This stem carries 1250 A, at no more than 3.5 A/mm², from a flexible link into a vacuum interrupter, and lifts the moving contact by 9 mm with up to 2.7 kN.

Heights are from the link's upper face, with the contacts open:

- Link: 9.6 mm thick, with a 60° conical hole, 27.9 mm wide at the top. A plate below clamps it upward with 14.6 kN.
- That clamp's M12 stud screws into a steel bush, 14.95 mm across and 26 mm long, which enters the stem from below.
- Guide bush: 21 to 46 mm, bore 28.1 mm. It stays still and is slid on from below. Its key, 5.9 mm wide, reaches in to 11.2 mm from the axis and stops the stem turning.
- Bellows: bore 36 mm. The shield on top of them has a 28.06 mm hole, and its upper face is at 78 mm.
- Contact: back at 109 mm, with a recess of 18 mm, 3 mm deep.

It works partly in vacuum. 6,000 a year.

Oxygen-free copper conducts well and can be brazed in vacuum without gassing. The stem is turned from both ends toward its collar.

The shank is 27.9 mm, which slides in the guide bush. The least copper is round the 15 mm hole for the steel bush: 611 − 177 − 17 for the keyway = about 418 mm², or 3.0 A/mm².

The lower end is a 60° cone, which centres itself in the link and gives about 700 mm² of contact, or 1.8 A/mm². It is 9 mm long, 0.6 mm less than the link is thick, so the clamp plate presses on the link and never on the stem's end.

The keyway is 6 mm wide and runs up to 52 mm, past the guide bush. It is open at the bottom, because the bush comes on from there.

A collar of 34 mm at 78 mm sets the height of the bellows' shield. At the top, a spigot of 17.95 mm centres the contact.

The model, in OpenSCAD:

```openscad
// Moving stem.

$fn = 96;

RUN = 0.05;
GAP = 9;  // between the open contacts
BOTTLE_Z = 296;
CAP_T = 1;
CONTACT_T = 8;
CONTACT_Z = 398;
CONTACT_SPIGOT = [18, 3];
STEM_D = 28;
STEM_Z = 272;
// the keyway in the moving stem: width, floor and length
STEM_KEY_W = 6;
STEM_KEY_R = 11;
STEM_KEY_L = 52;
// the moving stem's seat in its link: 700 mm2, 1.8 A/mm2
STEM_CONE_L = 9;
STEM_CONE_ANGLE = 60;
STEM_SHANK_D = STEM_D - 0.1;
STEM_BUSH_D = 15;
STEM_BUSH_L = 26;
SHIELD_T = 1;
BELLOWS_L = 52;
BELLOWS_Z = BOTTLE_Z + CAP_T;

spigot_d = CONTACT_SPIGOT[0];
spigot_l = CONTACT_SPIGOT[1];
collar = BELLOWS_Z + BELLOWS_L + SHIELD_T - STEM_Z;
top = CONTACT_Z - GAP - CONTACT_T - STEM_Z;
spigot_chamfer = 0.3;
eps = 0.01;

// What the keyway cuts away, from its floor outward; it runs out through the stem's cone.
module stem_keyway() {
    r = STEM_KEY_W / 2;
    translate([0, -STEM_KEY_R, 0])
        rotate([90, 0, 0])
            linear_extrude(STEM_D)
                hull() {
                    translate([0, -STEM_CONE_L]) circle(r);
                    translate([0, STEM_KEY_L - r]) circle(r);
                }
}

// Half the section of the stem, from the small end of its cone up to the spigot.
module stem_section() {
    shank_r = STEM_SHANK_D / 2;
    spigot_r = (spigot_d - RUN) / 2;
    end = top + spigot_l;
    polygon([
        [0, -STEM_CONE_L],
        [shank_r - STEM_CONE_L * tan(STEM_CONE_ANGLE / 2), -STEM_CONE_L],
        [shank_r, 0],
        [shank_r, collar],
        [STEM_D / 2 + 3, collar],
        [STEM_D / 2 + 3, collar + 4],
        [STEM_D / 2, collar + 4],
        [STEM_D / 2, top],
        [spigot_r, top],
        [spigot_r, end - spigot_chamfer],
        [spigot_r - spigot_chamfer, end],
        [0, end]
    ]);
}

difference() {
    rotate_extrude() stem_section();
    stem_keyway();
    translate([0, 0, -STEM_CONE_L - eps])
        cylinder(d = STEM_BUSH_D, h = STEM_BUSH_L + eps);
}
```
